Design the lid of a small lithium-ion pack that a walker carries on a belt. Take the middle of the case's mouth as origin, x along its length and z up.

- Case mouth: 79 × 22.6 mm outside, corner radius 4.5, walls 1.1.
- Circuit board: 74.6 × 19.4 mm, upper face at z −7.9. It rests on case ribs at x −18.8, 0 and 18.8, which reach inward to 6.8 mm from the middle line. The board is kept free of parts above the ribs.
- Each time the output plug is pulled, the board is pulled up with it. Hold it down.
- A silicone seal, 12.6 × 7.6 mm with corner radius 2.2 and a 0.3 mm chamfer round its upper edge, stands round the socket at x 11 and passes through the lid. Rain must not get in beside it.
- Flame-retardant, and it survives a drop.
- Two per product, 10,000 a year.

PC-ABS in a V0 grade is tough and doesn't feed a fire, and it moulds in one shot with everything the lid has to do.

The plate is 1.5 mm thick and has the case's outline, with a 0.5 mm chamfer on its upper edge. A lip 1.5 mm deep and 1.1 mm thick drops inside the walls with 0.1 mm of play, which centres the lid and gives a bond its area.

Four posts reach 7.9 mm down to the board at x ±18.8 and 8.5 mm either side of the middle. They stand straight above the ribs, so the board is clamped between post and rib and can't lift with the plug. They are 1.5 mm thick at the tip and widen by 1 degree a side to leave the tool.

The window is 12.2 × 7.2 mm at the top, which squeezes the seal by 0.2 mm all round. It widens downward to 12.36 × 7.36 mm, which is still 0.12 mm a side smaller than the seal. The seal's chamfer, 12 × 7 mm at its tip, enters that mouth freely and leads the seal in, so the lid slides over it without rolling it up.

The model, in OpenSCAD:

```openscad
// Battery lid. Here z runs up from the case's underside, so the case's mouth, the brief's origin, is at z 79.

$fn = 96;
eps = 0.01;

PACK = [79, 22.6, 79];
PACK_R = 4.5;
PACK_WALL = 1.1;
PACK_LID_T = 1.5;
CELL_PITCH = 18.8;
PACK_BOARD = [74.6, 19.4, 1.6];
PACK_BOARD_Z = 69.5;
XT30_X = 11;
SOCKET_SEAL = [12.6, 7.6];
SEAL_SQUEEZE = 0.2;

PLUG_Z = PACK[2] + PACK_LID_T;

top = PACK[2] + PACK_LID_T;
lip = PACK_WALL + 0.1;
lid_draft = 1;
lid_chamfer = 0.5;

// Hulls a round child set at each corner of a w by h oblong.
module oblong(w, h, r) {
    hull()
        for (i = [-1, 1], j = [-1, 1])
            translate([i * (w / 2 - r), j * (h / 2 - r), 0])
                children();
}

// An oblong drawn from z0 to z1, narrowing by taper degrees.
module prism(w, h, r, z0, z1, taper = 0) {
    length = abs(z1 - z0);
    end_r = r - length * tan(taper);
    oblong(w, h, r)
        translate([0, 0, min(z0, z1)])
            cylinder(h = length, r1 = z1 > z0 ? r : end_r, r2 = z1 > z0 ? end_r : r);
}

// A round of diameter d at z0 that widens by draft degrees toward z1.
module post(at, d, z0, z1, draft = 0) {
    translate([at[0], at[1], z0])
        cylinder(h = z1 - z0, r1 = d / 2, r2 = d / 2 + (z1 - z0) * tan(draft));
}

module lid_plate() {
    // the chamfer is measured along the drafted side
    side = PACK_LID_T - lid_chamfer * cos(lid_draft);
    oblong(PACK[0], PACK[1], PACK_R)
        translate([0, 0, PACK[2]])
            rotate_extrude()
                polygon([
                    [0, 0],
                    [PACK_R, 0],
                    [PACK_R - side * tan(lid_draft), side],
                    [PACK_R - PACK_LID_T * tan(lid_draft) - lid_chamfer, PACK_LID_T],
                    [0, PACK_LID_T]
                ]);
}

module lid_window() {
    translate([XT30_X, 0, 0])
        prism(SOCKET_SEAL[0] - 2 * SEAL_SQUEEZE, SOCKET_SEAL[1] - 2 * SEAL_SQUEEZE,
              2.2 - SEAL_SQUEEZE, PLUG_Z + eps, PACK[2] - eps, -3);
}

difference() {
    union() {
        difference() {
            union() {
                lid_plate();
                prism(PACK[0] - 2 * lip, PACK[1] - 2 * lip, PACK_R - lip, PACK[2], PACK[2] - 1.5, 2);
            }
            prism(PACK[0] - 2 * lip - 2.2, PACK[1] - 2 * lip - 2.2, PACK_R - lip - 1.1,
                  PACK[2] - 1.5 - eps, PACK[2], 2);
        }
        // hold the board down
        for (x = [-CELL_PITCH, CELL_PITCH], k = [-1, 1])
            post([x, k * (PACK_BOARD[1] / 2 - 1.2)], 1.5, PACK_BOARD_Z + PACK_BOARD[2], PACK[2] + eps, 1);
    }
    lid_window();
}
```
